- Underside of a small control housing on a pool robot; it also carries the circuit board.
- Origin: the centre of the power key, at the height of the cover's rim; y aft, z up.
- Cover: polycarbonate, about 2 mm thick. Its rim is a trapezoid 43 mm long, 77 mm wide aft and 61 mm forward, corners R7.4. The joint is never opened and must be watertight.
- Board: underside at z 9, held by 2.2 mm screws at (±21, 0).
- A rubber key 22 mm across stands on the board at the origin. The cover squeezes it down, and a finger adds 6 N.
- One 3 mm lead comes up from below at (0, 14) and is sealed with resin.
- 3 m of water outside, about 87 N on this part. 100,000 a year.

A joint that never opens can be welded, and that asks for the cover's own material, so this is moulded PC. The 2 mm plate matches the cover's outline. A lip 2 mm high and 1.45 mm thick stands just inside the cover's wall, with about 0.1 mm of clearance, and locates the two for welding. Flat on flat, plate and rim would give the melt no place to start, and an ultrasonic weld made so can't be relied on to keep water out. So the plate has a pointed ridge 0.5 mm wide and 0.4 mm high, unbroken all round and 1 mm in from its edge, under the middle of the cover's wall. It melts in the weld and lets the rim down on the plate.

Two 5 mm posts carry the board at z 9 and take its screws. They are 42 mm apart, and the squeezed key would bow the board between them, so two 3.4 mm props stand under it beside the key. A lengthwise and a crosswise rib, 4 mm high, stiffen the plate below against that squeeze and the water.

The lead passes a 3.4 mm hole. Under it hangs a cup 9 mm outside and 6 mm inside, 5 mm deep: turned over, it is filled with resin round the lead. The core forms posts and lip, and nothing needs a slide.

The part in FreeCAD (millimetres):

```python
"""Pod base. The brief's origin lies at (0, -66, 227) here; the axes point the same way."""

import math
import FreeCAD as App
import Part
from FreeCAD import Vector

DRAFT, LEAST_DRAFT = math.tan(math.radians(0.7)), math.tan(math.radians(0.55))
PILOT = {2.2: 1.7, 2.9: 2.3, 3.5: 2.8, 4.2: 3.3}  # cored holes for thread-forming screws
POD = [(-38, -45), (-30, -87), (30, -87), (38, -45)]
POD_FLOOR = 227
POWER_Y = -66
PANEL_BOARD_Z, PANEL_BOARD_HOLES = 236, [(21, 0), (-21, 0)]


def outline(points, radius=0, z=0):
    """A closed polygon with rounded corners, at height z."""
    corners = [Vector(x, y, z) for x, y in points]
    turns = []
    for k, p in enumerate(corners):
        if not radius:
            turns.append((p,))
            continue
        a = (corners[k - 1] - p).normalize()
        b = (corners[(k + 1) % len(corners)] - p).normalize()
        half = a.getAngle(b) / 2
        reach = radius / math.tan(half)
        middle = (a + b).normalize() * (radius / math.sin(half) - radius)
        turns.append((p + a * reach, p + middle, p + b * reach))
    edges = []
    for turn, following in zip(turns, turns[1:] + turns[:1]):
        if len(turn) > 1:
            edges.append(Part.Arc(*turn).toShape())
        edges.append(Part.LineSegment(turn[-1], following[0]).toShape())
    return Part.Wire(edges)


def inset(points, by):
    """The counterclockwise polygon with each side moved inward."""
    corners = [Vector(x, y, 0) for x, y in points]
    normals = [Vector(0, 0, 1).cross((b - a).normalize()) for a, b in zip(corners, corners[1:] + corners[:1])]
    moved = [p + (m + n) * (by / (1 + m.dot(n))) for p, m, n in zip(corners, normals[-1:] + normals, normals)]
    return [(p.x, p.y) for p in moved]


def rectangle(x0, x1, y0, y1):
    return [(x0, y0), (x1, y0), (x1, y1), (x0, y1)]


def drafted(points, z0, z1, radius=0, by=0, slope=DRAFT):
    """A prism that narrows from z0 toward z1."""
    levels = [(z0, by), (z1, by + abs(z1 - z0) * slope)]
    wires = [outline(inset(points, d), max(radius - d, 0.3) if radius else 0, z) for z, d in levels]
    return Part.makeLoft(wires, True, True)


def prism(points, z0, z1, radius=0):
    return Part.Face(outline(points, radius, z0)).extrude(Vector(0, 0, z1 - z0))


def post(at, d, z0, z1):
    """A round boss or core pin, d across at z0, that narrows toward z1."""
    height = abs(z1 - z0)
    return Part.makeCone(d / 2, d / 2 - height * DRAFT, height, Vector(*at, z0), Vector(0, 0, math.copysign(1, z1 - z0)))


def hole(at, d, z0, z1):
    return Part.makeCylinder(d / 2, z1 - z0, Vector(*at, z0))


def pilot(at, screw, mouth, bottom):
    """The cored hole for a thread-forming screw, with its lead-in."""
    r, depth, down = PILOT[screw] / 2, mouth - bottom, Vector(0, 0, -1)
    lead_in = Part.makeCone(r + 0.6, r, 0.7, Vector(*at, mouth + 0.2), down)
    core = Part.makeCone(r, r - depth * LEAST_DRAFT, depth - 0.5, Vector(*at, mouth - 0.5), down)
    return lead_in.fuse(core)


POD_CABLE = (0, -52)

posts = [(x, y + POWER_Y) for x, y in PANEL_BOARD_HOLES]

plate = prism(inset(POD, -0.4), POD_FLOOR - 2, POD_FLOOR, 7.4)
lip = prism(inset(POD, 1.75), POD_FLOOR, POD_FLOOR + 2, 5.25).cut(
    prism(inset(POD, 3.2), POD_FLOOR, POD_FLOOR + 3, 3.8))
# the ridge that melts into the cover's rim
ridge = drafted(POD, POD_FLOOR, POD_FLOOR + 0.4, 7, 0.35, slope=0.55).cut(
    drafted(POD, POD_FLOOR, POD_FLOOR + 1, 7, 0.85, slope=-0.55))

bosses = [post(p, 5, POD_FLOOR - 1, PANEL_BOARD_Z) for p in posts]
bosses.append(post(POD_CABLE, 9, POD_FLOOR - 1, POD_FLOOR - 7))

# props and ribs bear the key's squeeze
props = [post((x, POWER_Y + 2), 3.4, POD_FLOOR - 1, PANEL_BOARD_Z) for x in (12.8, -12.8)]
ribs = [
    drafted(rectangle(-0.8, 0.8, -84, -58), POD_FLOOR - 1, POD_FLOOR + 4),
    drafted(rectangle(-20, 20, POWER_Y + 0.4, POWER_Y + 2), POD_FLOOR - 1, POD_FLOOR + 4),
]
part = plate.multiFuse([lip, ridge, *bosses, *props, *ribs]).removeSplitter()

cores = [pilot(p, 2.2, PANEL_BOARD_Z, POD_FLOOR) for p in posts]
cores.append(hole(POD_CABLE, 3.4, POD_FLOOR - 3, POD_FLOOR + 1))
cores.append(post(POD_CABLE, 6, POD_FLOOR - 8, POD_FLOOR - 2))  # potting cup
for core in cores:
    part = part.cut(core)

result = part.removeSplitter()
Part.show(result)
```
